Two plates of a quadcopter body, each 2 mm thick and 5 mm apart, bend separately unless something upright joins them. Design that strip. x runs along the body from its centre.

- Upper plate: slots 1.97 mm wide, 7.97 long at x = 0 and 2.37 long at x = ±17.3. The strip stays fast in these.
- Lower plate: slots 2.04 x 15.04 mm at x = ±11. This plate must come off freely.
- The plates clamp 5.0 mm arms, which must take the clamping first. An arm stops against each end of the strip at x = ±18.5.
- M3 hexagon heads, 5.5 mm across flats and 2 mm high, hang under the upper plate at x = 9 and -11, centred on the strip, with two flats square to it. They may not turn when their nuts are tightened.
- Reversed fitting must be impossible.
- 2,000 a year, at low cost.

Routed flat from 2 mm phenolic laminate, the strip needs no bending or gluing.

It is 37 mm long and 4.95 mm between shoulders, so the arms clamp first. The upper tabs are 8 and 2.4 mm long and 2 mm thick, 0.03 mm over their slots each way, and press in. The 15 mm feet keep 0.04 mm of play. Tabs and feet are 1.9 mm high, to stay below the plates' outer faces, with tips rounded 0.4 mm to find their slots.

Across the strip, both fits hang on the sheet's thickness, and stock 2 mm laminate varies by 0.1 mm or more either way. At 2.1 mm the feet are 0.06 mm too thick for the lower slots; at 1.9 mm the tabs have 0.07 mm of play across the upper ones. Sanding cannot save a thin sheet, so the laminate is bought at 2.5 mm and sanded on both faces to 2.00 ± 0.02 mm before it is routed. Across the strip, the tabs are then 0.01 to 0.05 mm over their slots and the feet keep 0.02 to 0.06 mm of play. A year's strips take only about 1 m² of sheet, so the sanding adds little to each.

Notches 5.6 mm wide hold the hexagon heads. With 0.05 mm of gap acting 1 mm from the axis, a head turns by about 3° at most. The notches follow the off-centre screws, so a reversed strip lands on the heads.

Each notch bottoms 2.9 mm below the shoulder and would leave 2.05 mm of web. The feet run on underneath and raise the least section to 3.95 x 2 mm. Inside corners at the tabs and feet are drilled 0.9 mm so that the shoulders seat.

The model, in build123d:

```python
"""Stiffener, laid flat: x runs along the body from its centre, y up from the lower shoulder. Its notches are off centre like the stack: the wrong way round, it stands on the screws' heads and does not go in."""

import math
from build123d import *

PLATE_T = 2  # 2.5 mm laminate, sanded on both faces to 2.00 ± 0.02 before routing: both plates' slots fit to it
ARM_T = 5
STACK_PITCH = 20  # 20 x 20 M3 flight stack
STACK_Y = -1
HEX_FLATS = 5.5
HEX_HEAD_H = 2
SPINE_H = ARM_T - 0.05  # between its shoulders: the arms clamp first
MID_TAB_L, END_TAB_L = 8, 2.4
END_TAB_Y = 17.3
FOOT_L = 15  # the two tabs in the bottom plate; they carry the web on under the head notches
TAB_H = PLATE_T - 0.1
TAB_R = 0.4  # leads the tab into its slot
SPINE_L = 2 * END_TAB_Y + END_TAB_L
RELIEF_D, RELIEF_IN = 0.9, 0.3  # drilled in each square inside corner
NOTCH_L, NOTCH_R = HEX_FLATS + 0.1, 0.9  # holds a stack screw's hexagon head against turning


def mirrored(arcs):
    return [(-x, y, r) for x, y, r in reversed(arcs)]


def both_sides(arcs):
    """The whole outline from its right half."""
    return arcs + mirrored([arc for arc in arcs if arc[0]])


def tangents(arcs):
    """The straight from each arc to the next, as (start, end)."""
    lines = []
    for (x0, y0, r0), (x1, y1, r1) in zip(arcs, arcs[1:] + arcs[:1]):
        heading = math.atan2(y1 - y0, x1 - x0) + math.asin((r0 - r1) / math.hypot(x1 - x0, y1 - y0))
        nx, ny = math.sin(heading), -math.cos(heading)
        lines.append(((x0 + r0 * nx, y0 + r0 * ny), (x1 + r1 * nx, y1 + r1 * ny)))
    return lines


def profile(arcs):
    lines = tangents(arcs)
    with BuildSketch() as sketch:
        with BuildLine():
            for (_, _, r), before, after in zip(arcs, lines[-1:] + lines, lines):
                if r:
                    TangentArc(before[1], after[0], tangent=Vector(before[1]) - Vector(before[0]))
                Line(*after)
        make_face()
    return sketch.sketch


END_TAB_IN, FOOT_IN = SPINE_L / 2 - END_TAB_L, SPINE_L / 2 - FOOT_L
TAB_LOW, TAB_HIGH = -TAB_H + TAB_R, SPINE_H + TAB_H - TAB_R
SPINE_END = [
    (FOOT_IN, 0, 0),
    (FOOT_IN + TAB_R, TAB_LOW, TAB_R),
    (SPINE_L / 2 - TAB_R, TAB_LOW, TAB_R),
    (SPINE_L / 2 - TAB_R, TAB_HIGH, TAB_R),
    (END_TAB_IN + TAB_R, TAB_HIGH, TAB_R),
    (END_TAB_IN, SPINE_H, 0),
]
MID_TAB = both_sides([(MID_TAB_L / 2, SPINE_H, 0), (MID_TAB_L / 2 - TAB_R, TAB_HIGH, TAB_R)])
NOTCH = both_sides([(NOTCH_L / 2 + TAB_R, SPINE_H - TAB_R, TAB_R), (NOTCH_L / 2 - NOTCH_R, SPINE_H - HEX_HEAD_H, -NOTCH_R)])
REAR_NOTCH, FRONT_NOTCH = ([(x + STACK_Y + way * STACK_PITCH / 2, y, r) for x, y, r in NOTCH] for way in (1, -1))
SPINE_OUTLINE = SPINE_END + REAR_NOTCH + MID_TAB + FRONT_NOTCH + mirrored(SPINE_END)
SPINE_RELIEFS = [(side * x, y) for side in (-1, 1) for x, y in (
    (FOOT_IN - RELIEF_IN, -RELIEF_IN), (END_TAB_IN - RELIEF_IN, SPINE_H + RELIEF_IN), (MID_TAB_L / 2 + RELIEF_IN, SPINE_H + RELIEF_IN))]

with BuildPart() as strip:
    extrude(profile(SPINE_OUTLINE), PLATE_T, dir=(0, 0, 1))
    with Locations(*SPINE_RELIEFS):
        Hole(RELIEF_D / 2)

result = strip.part
```
